The last turning piece of a 12 kg robot arm, to which users bolt their tools. Datum: the reducer's output face, heights toward the tool.
- Reducer: 46 mm output, six M4 threads on a 30 mm circle, one in line with the zero gauge. The standing case, 62 mm across, ends 3 mm below the output face.
- Tool face at 15 mm: eight M6 and one 6 mm H7 dowel hole on a 72 mm circle, the dowel midway between two screws; a 40 mm H7 recess 4 mm deep; a 12 mm H7 bore in its floor.
- Zero: a 5 mm gauge lies across this part's rim and the wrist. The dowel is 157.5° counter-clockwise from it, seen from the tool.
- Loads: 350 N at the tool face, 43 Nm peak torque.
- Tools change often; splash and polishing dust.
- 400 a year.

Threads that see many tool changes want steel, so I turn the flange from C45 and nickel plate it.

A disc 90 mm across and 9 mm thick carries the tool's screws. Behind it a 58 mm hub reaches the reducer. The M6 holes go right through the disc and pass outside the hub. The hub's rim grips the 46 mm output over 2 mm, which centres it and still leaves 1 mm to the standing case.

The six M4 screws sit in counterbores in the floor of the 40 mm recess, so their heads lie below the tool. Each clamps 6.5 mm of steel. At 5 kN a screw they hold 6 × 5,000 × 0.15 × 0.015 = 67 Nm by friction, above the 43 Nm peak.

The 12 mm bore is blind, so dust can't reach the reducer through it. A 5 mm slot in the rim takes the zero gauge.

The part in OpenSCAD (millimetres):

```openscad
/* Tool flange. */

$fn = 96;

FLANGE_REACH = 133;
LEAD = 0.5;  // lead-in chamfer
CLEAR = 4.5;
CAP_HEAD = 7;  // ISO 4762: head
DRILL_POINT = 140;
ZERO_SLOT = 5;  // width of the slot that takes the zero gauge
NOSE = 70;
NOSE_RING_T = 11;

TOOL_D = 90;
TOOL_T = 9;
TOOL_HUB_D = 58;
TOOL_PCD = 72;
TOOL_DOWEL_ANGLE = -112.5;
TOOL_RECESS = [40, 4];  // both H7, to centre a tool
TOOL_BORE = [12, 6];
TOOL_GRIP = 6.5;

// strain wave
OUT_D = 46;
OUT_END = 37;
OUT_PCD = 30;
OUT_COUNT = 6;
OUTPUT_PILOT = 2;

NOSE_END = NOSE + NOSE_RING_T;
TOOL_FACE = FLANGE_REACH - NOSE_END - OUT_END;
TOOL_FLOOR = TOOL_FACE - TOOL_RECESS[1];
TOOL_BACK = TOOL_FACE - TOOL_T;

eps = 0.01;

// A bolt circle that straddles the x axis.
module circle_of(pcd, count) {
    for (k = [0 : count - 1])
        rotate([0, 0, (k + 0.5) * 360 / count])
            translate([pcd / 2, 0, 0])
                children();
}

// A hole along z, open at both ends.
module through(d, z0, z1) {
    translate([0, 0, z0 - 1])
        cylinder(d = d, h = z1 - z0 + 2);
}

// A blind reamed hole, down from z = 0, with its drilled pilot.
module reamed(d, depth) {
    drill_r = (d - 0.2) / 2;
    rotate_extrude()
        polygon([
            [0, 1], [d / 2, 1], [d / 2, -depth],
            [drill_r, -depth], [drill_r, -depth - 1],
            [0, -depth - 1 - drill_r / tan(DRILL_POINT / 2)]
        ]);
}

module zero_slot(length, height) {
    linear_extrude(height + eps)
        hull()
            for (side = [-1, 1])
                translate([0, side * (length - ZERO_SLOT) / 2])
                    circle(d = ZERO_SLOT);
}

module tool_section() {
    polygon([
        [0, 0],
        [OUT_D / 2, 0],
        [OUT_D / 2, -OUTPUT_PILOT + LEAD],
        [OUT_D / 2 + LEAD, -OUTPUT_PILOT],
        [TOOL_HUB_D / 2 - LEAD, -OUTPUT_PILOT],
        [TOOL_HUB_D / 2, -OUTPUT_PILOT + LEAD],
        [TOOL_HUB_D / 2, TOOL_BACK],
        [TOOL_D / 2 - 1, TOOL_BACK],
        [TOOL_D / 2, TOOL_BACK + 1],
        [TOOL_D / 2, TOOL_FACE - 1],
        [TOOL_D / 2 - 1, TOOL_FACE],
        [TOOL_RECESS[0] / 2 + LEAD, TOOL_FACE],
        [TOOL_RECESS[0] / 2, TOOL_FACE - LEAD],
        [TOOL_RECESS[0] / 2, TOOL_FLOOR],
        [0, TOOL_FLOOR]
    ]);
}

difference() {
    rotate_extrude($fn = 192)
        tool_section();

    // output screws
    circle_of(OUT_PCD, OUT_COUNT)
        through(CLEAR, 0, TOOL_FLOOR);

    // screw seats
    circle_of(OUT_PCD, OUT_COUNT)
        translate([0, 0, TOOL_GRIP])
            cylinder(d = CAP_HEAD + 1, h = TOOL_FLOOR - TOOL_GRIP + 1);

    // tool screws
    rotate([0, 0, TOOL_DOWEL_ANGLE])
        circle_of(TOOL_PCD, 8)
            through(6, TOOL_BACK, TOOL_FACE);

    // tool dowel, for an ISO 2338 pin, 6 H7
    rotate([0, 0, TOOL_DOWEL_ANGLE])
        translate([TOOL_PCD / 2, 0, 0])
            through(6, TOOL_BACK, TOOL_FACE);

    // centre bore
    translate([0, 0, TOOL_FLOOR])
        reamed(TOOL_BORE[0], TOOL_BORE[1]);

    // zero slot
    translate([0, TOOL_D / 2 - 3, TOOL_BACK])
        rotate([-90, 0, 0])
            zero_slot(12, 3);
}
```
